Four of these hold the payload frame under a drone's belly, and you are designing one. Above is a 1.5 mm aluminium plate with an M3 nut pressed into its upper side. Below is the 3 mm payload frame with a 3.4 mm hole on the same axis. The faces must stand 18 mm apart, parallel, which leaves room for screw ends and nuts on the frame.

The payload is 20 kg. In a landing at 3 g it puts about 150 N on each support, and a clumsy one can put that sideways as well as down. The place is open to rain and spray. Mass counts; so does a firm, square stand on both thin plates. Nothing else limits the width below 20 mm. We need 400 a year.

One M3 screw through the middle can join frame, spacer and nut, so the part becomes a tube that the screw squeezes. Hanging load stays in the screw: 150 N over 5 mm² is 30 MPa.

It is turned from 6061 bar, drilled 3.2 mm, and anodised against the wet. Both ends are flanges of 10 mm diameter and 1.5 mm thickness, which spread the clamping over the thin plates and keep the post from tilting. Between them it is waisted to 6 mm, because the full width is needed only at the ends.

Sideways load settles whether the waist is enough. With both ends held, 150 N bends it by 150 × 7.5 = 1,125 N mm at the end of the waist. Its section modulus is 19.5 mm³, so the stress is 58 MPa, well within 6061-T6. The shape is the same from both ends and can't be fitted wrongly.

The part in build123d (millimetres):

```python
"""Post."""

from build123d import *

POST_H = 18
POST_D = 10
POST_WAIST = 6


def polygon(points, radius=0):
    """A face through points; radius rounds every corner, or each by its own."""
    area = sum(a[0] * b[1] - a[1] * b[0] for a, b in zip(points, [*points[1:], points[0]]))
    face = Face(Wire.make_polygon([Vector(*p) for p in (points if area > 0 else points[::-1])]))
    for point, r in zip(points, radius if isinstance(radius, list) else [radius] * len(points)):
        if r:
            face = face.fillet_2d(r, [min(face.vertices(), key=lambda v: (Vector(v) - Vector(*point)).length)])
    return face


def turned(profile, axis=Axis.Z):
    """Revolves (radius, place along the axis) points."""
    plane = {"Z": Plane.XZ, "X": Plane.YX, "Y": Plane.XY}["XYZ"[list(axis.direction).index(1)]]
    return revolve(plane * polygon(profile), axis)


def post_profile():
    r, waist, hole = POST_D / 2, POST_WAIST / 2, 1.6
    return [(hole, 0), (r, 0), (r, 1.5), (waist, 1.5), (waist, POST_H - 1.5), (r, POST_H - 1.5), (r, POST_H), (hole, POST_H)]


with BuildPart() as post:
    turned(post_profile())

result = post.part
```
